- Head of an oil cylinder that helps to hold up a robot arm; it joins the barrel, the rod's gland and two gas accumulators. 2,000 a year.
- Datum: the cylinder's axis, and the face that the accumulators screw against (z 0, gland side positive).
- Barrel: steel tube 68 outside, 56 inside, comes from below and ends at z 20; it can be welded.
- Gland: pilot 58, seats at z 50 on six M8 screws on an 82 circle, and reaches 14 mm in.
- Accumulators: two, M18 × 1.5, 130 across their seams, standing alongside the barrel.
- A fill valve, a burst disc and a pressure gauge share the oil, each on M10 × 1.
- 250 bar working, burst disc 330 bar; the rod pulls 30 kN.

The barrel is welded in, so the block is cast steel; iron would crack beside the seam. Sand casting gives the long arms and round middle without cutting them from a billet.

Two vessels of 130 mm beside a 68 mm barrel need at least 198 between centres, so the ports are 200 apart in a body 270 long. A collar 88 across runs 28 mm down the barrel. It backs the weld and ends before the vessels reach full width.

Barrel and gland leave a gap from z 20 to 36. One 9 mm gallery is drilled from each end at z 28: it crosses the accumulator port and opens into that gap. Its outer thread takes the fill valve on one side and the burst disc on the other. The gauge port meets the gallery from the side.

Oil pushes on the gland with 25 × π/4 × (58² − 40²) = 35 kN, or 5.8 kN a screw. The middle is 104 mm across to give the M8 threads metal all round.

The model, in FreeCAD:

```python
"""Manifold."""

import math
import FreeCAD as App
import Part
from FreeCAD import Vector

DRAFT = 1.5
FINE_STOCK = 2.5  # on the cut faces of small castings
LEAD = 0.8  # lead-in chamfer of seats and spigots
X, Y, Z = Vector(1, 0, 0), Vector(0, 1, 0), Vector(0, 0, 1)
SLOPE = math.tan(math.radians(DRAFT))


def polar(radius, angle):
    return radius * math.cos(math.radians(angle)), radius * math.sin(math.radians(angle))


def circle_of(count, d, start=0.0):
    return [polar(d / 2, start + 360 * k / count) for k in range(count)]


def oblong(wide, high, radius, z):
    """The wire of a rectangle with rounded corners."""
    arcs = []
    for i, j, start in ((1, 1, 0), (-1, 1, 90), (-1, -1, 180), (1, -1, 270)):
        centre = Vector(i * (wide / 2 - radius), j * (high / 2 - radius), z)
        arcs.append([centre + Vector(*polar(radius, start + turn), 0) for turn in (0, 45, 90)])
    edges = []
    for arc, following in zip(arcs, arcs[1:] + arcs[:1]):
        edges.append(Part.Arc(*arc).toShape())
        edges.append(Part.LineSegment(arc[2], following[0]).toShape())
    return Part.Wire(edges)


def lug(wide, high, radius, z0, z1, edge):
    """A cast pad that narrows by the draft from z0 to z1, where its edge is bevelled."""
    lean = (z1 - z0) * SLOPE
    levels = [(z0, 0), (z1 - edge, lean), (z1, lean + edge)]
    return Part.makeLoft([oblong(wide - 2 * by, high - 2 * by, radius - by, z) for z, by in levels], True, True)


def boss(d, z0, z1):
    """A round cast boss, widest at z0."""
    high = abs(z1 - z0)
    return Part.makeCone(d / 2, d / 2 - high * SLOPE, high, Vector(0, 0, z0), Z if z1 > z0 else -Z)


def pilot_bore(mouth, into, d, deep):
    """A bore with a lead-in chamfer at its mouth."""
    lead = Part.makeCone(d / 2 + LEAD, d / 2, LEAD, mouth, into)
    return lead.fuse(Part.makeCylinder(d / 2, deep - LEAD, mouth + into * LEAD, into))


def tapped_hole(mouth, into, d, depth, pitch, tapped):
    """A drilled hole; d is the thread's, which is tapped so deep."""
    thread = Part.makeCylinder(d / 2, tapped, mouth, into)
    return thread.fuse(Part.makeCylinder((d - pitch) / 2, depth - tapped, mouth + into * tapped, into))


SMALL_PLUG = (10, 1, 8)


def plug_hole(mouth, into, plug, depth):
    d, pitch, length = plug
    return tapped_hole(mouth, into, d, depth, pitch, length + 2 * pitch)


BARREL_D = 68
MANIFOLD_THICK = 50
BARREL_SUNK = 20
GLAND_SEAT = 58
VESSELS_APART = 200
MANIFOLD_LONG = 270
SCREW_D, SCREW_PITCH, SCREW_LONG, SCREW_GRIP = 8, 1.25, 30, 16
GALLERY_AT, SOCKET_D, SOCKET_LONG = 28, 88, 28

block = lug(MANIFOLD_LONG, 48, 8, -FINE_STOCK, MANIFOLD_THICK - 4, edge=2)
block = block.fuse(boss(104, -FINE_STOCK, MANIFOLD_THICK))
block = block.fuse(boss(SOCKET_D, -FINE_STOCK, -SOCKET_LONG)).removeSplitter()

cuts = [
    # barrel socket
    pilot_bore(Vector(0, 0, -SOCKET_LONG), Z, BARREL_D + 0.1, SOCKET_LONG + BARREL_SUNK),
    # gland seat
    pilot_bore(Vector(0, 0, MANIFOLD_THICK), -Z, GLAND_SEAT, MANIFOLD_THICK - BARREL_SUNK + 1),
]

# accumulator faces and ports
for x in (VESSELS_APART / 2, -VESSELS_APART / 2):
    port = Vector(x, 0, 0)
    cuts.append(Part.makeCylinder(44 / 2, FINE_STOCK, port, -Z))
    cuts.append(tapped_hole(port, Z, 18, GALLERY_AT + 6, 1.5, 15))  # ISO 9974-1

# oil gallery
for way in (X, -X):
    port = way * (MANIFOLD_LONG / 2 - 3) + Z * GALLERY_AT
    cuts.append(Part.makeCylinder(24 / 2, 4, port, way))
    cuts.append(plug_hole(port, -way, SMALL_PLUG, MANIFOLD_LONG / 2 - 27))

# gauge port
port = Vector(72, -21, GALLERY_AT)
cuts.append(Part.makeCylinder(24 / 2, 4, port, -Y))
cuts.append(plug_hole(port, Y, SMALL_PLUG, 20.5))

# gland screws; tap and drill each go two pitches further
tapped = math.ceil(SCREW_LONG - SCREW_GRIP + 2 * SCREW_PITCH)
drilled = math.ceil(tapped + 2 * SCREW_PITCH)
for x, y in circle_of(6, 82, 30):
    cuts.append(tapped_hole(Vector(x, y, MANIFOLD_THICK), -Z, SCREW_D, drilled, SCREW_PITCH, tapped))

for tool in cuts:
    block = block.cut(tool)

result = block.removeSplitter()
Part.show(result)
```
